Paint valves on a robot's arm sit in a row of modules with two parallel passages. At one end of the row a plate must turn the flow from one passage into the other. Heights are from the mounting plate, sideways positions from the row's middle.

- Passages: Ø5, at ±38 mm, height 20 mm. The joint to the last module must seal.
- Two M6 tie screws run the length of the row at ±40 mm, height 7.5 mm; their heads bear on this plate.
- Mounting: two M5 screws from below at ±50 mm.
- Modules are 112 mm wide and 36 mm high, and stand 2 mm clear of the mounting plate.
- Pressure 21 bar: paint, catalyst or solvent.
- Solvent must flush it clean, with no pockets where paint can set.
- Two on each robot, 600 a year.

Catalyst and solvent touch this plate, so it is stainless 303. All its work is in drilled holes, which makes it a milled block: 14 × 126 × 44 mm.

The crossing passage is drilled at Ø5 from both ends until the holes meet. Each end is closed by an M6 plug sunk 15 mm deep and set in anaerobic locker, which seals its thread. The thread stops 40 mm from the middle, right beside the passage at 38 mm. A plug 6 mm long ends 2 mm short of that and leaves bare thread where paint can set, so the plugs must be 8 mm long. Then almost no dead end is left for paint.

Round each port is a seat of Ø8.4, 1.2 mm deep, for an O-ring of 5 × 1.5 mm: 20% squeeze. At 21 bar each port pushes with 55 mm² × 2.1 MPa = 116 N, little for two M6 screws. Their heads are sunk 10 mm, with 4 mm of steel under them.

The rings are this small because of the need for no pockets. They are 5 mm inside and the ports Ø4.5, which leaves a gap of 0.25 mm round each port. Rings of 7 mm, in seats of Ø10.4, would leave 1.25 mm, where paint can set. The modules' own seats are Ø10.4, so their designer is asked to shrink them to Ø8.4 as well; one size of ring then serves the whole row.

The M5 threads from below are 9 mm deep and end well under the plug holes.

The model, in OpenSCAD:

```openscad
// Stack head plate. Heights count from the modules' undersides, 2 mm above the mounting plate.

$fn = 96;

eps = 0.2;

function PITCH(d) = lookup(d, [[5, 0.8], [6, 1]]);  // ISO 261 coarse
CLEAR = 6.6;  // M6, ISO 273 medium
CBORE = 11;   // M6
END_PLATE = [14, 126, 44];
CORNER_RADIUS = 1;
MODULE_LIFT = 2;
VALVE_Z = 38;
TIE_Z = 40;
TIE_LEVEL = 5.5;
OUTLET_LEVEL = 18;
PLUG_SINK = 15;
FACE_SEAL_SEAT = [8.4, 1.2];  // for a ring of 5 x 1.5, which lies close round the port
END_FEET = [-50, 50];

// Holes open at z = 0 and go down along -z.

function tip(r) = r * tan(20);

module tap(d, depth, sink = 0) {
    r = d / 2;
    core = (d - PITCH(d)) / 2;
    // the full diameter's depth of the drill under a blind thread
    end = sink > 0 ? sink : depth + 3 * PITCH(d);
    rotate_extrude()
        polygon([[0, eps], [r, eps], [r, -depth], [core, -depth],
                 [core, -end], [0, -end - tip(core)]]);
}

module cbore(depth, sink) {
    rotate_extrude()
        polygon([[0, eps], [CBORE / 2, eps], [CBORE / 2, -sink], [CLEAR / 2, -sink],
                 [CLEAR / 2, -depth - eps], [0, -depth - eps]]);
}

module blind(d, depth) {
    r = d / 2;
    rotate_extrude()
        polygon([[0, eps], [r, eps], [r, -depth], [0, -depth - tip(r)]]);
}

// From one end of an end plate to its middle: the way to a sunk plug, and the passage behind it.
module crossover() {
    translate([0, END_PLATE[1] / 2, OUTLET_LEVEL])
        rotate([-90, 0, 0]) {
            blind(6.2, PLUG_SINK);
            translate([0, 0, -PLUG_SINK])
                tap(6, 8, END_PLATE[1] / 2 - PLUG_SINK + 0.2);
        }
}

module face_seal_seat() {
    translate([0, 0, -FACE_SEAL_SEAT[1]])
        cylinder(d = FACE_SEAL_SEAT[0], h = FACE_SEAL_SEAT[1] + eps);
}

module end_plate() {
    translate([0, 0, -MODULE_LIFT])
        linear_extrude(END_PLATE[2])
            offset(r = CORNER_RADIUS)
                square([END_PLATE[0] - 2 * CORNER_RADIUS, END_PLATE[1] - 2 * CORNER_RADIUS], center = true);
}

difference() {
    end_plate();

    // foot screws, from below
    for (y = END_FEET)
        translate([0, y, -MODULE_LIFT])
            rotate([180, 0, 0])
                tap(5, 9);

    // tie rods
    for (y = [-TIE_Z, TIE_Z])
        translate([-END_PLATE[0] / 2, y, TIE_LEVEL])
            rotate([0, -90, 0])
                cbore(END_PLATE[0], 10);

    // galleries and their seal seats
    for (y = [-VALVE_Z, VALVE_Z])
        translate([END_PLATE[0] / 2, y, OUTLET_LEVEL])
            rotate([0, 90, 0]) {
                blind(4.5, END_PLATE[0] / 2);
                face_seal_seat();
            }

    crossover();
    mirror([0, 1, 0]) crossover();
}
```
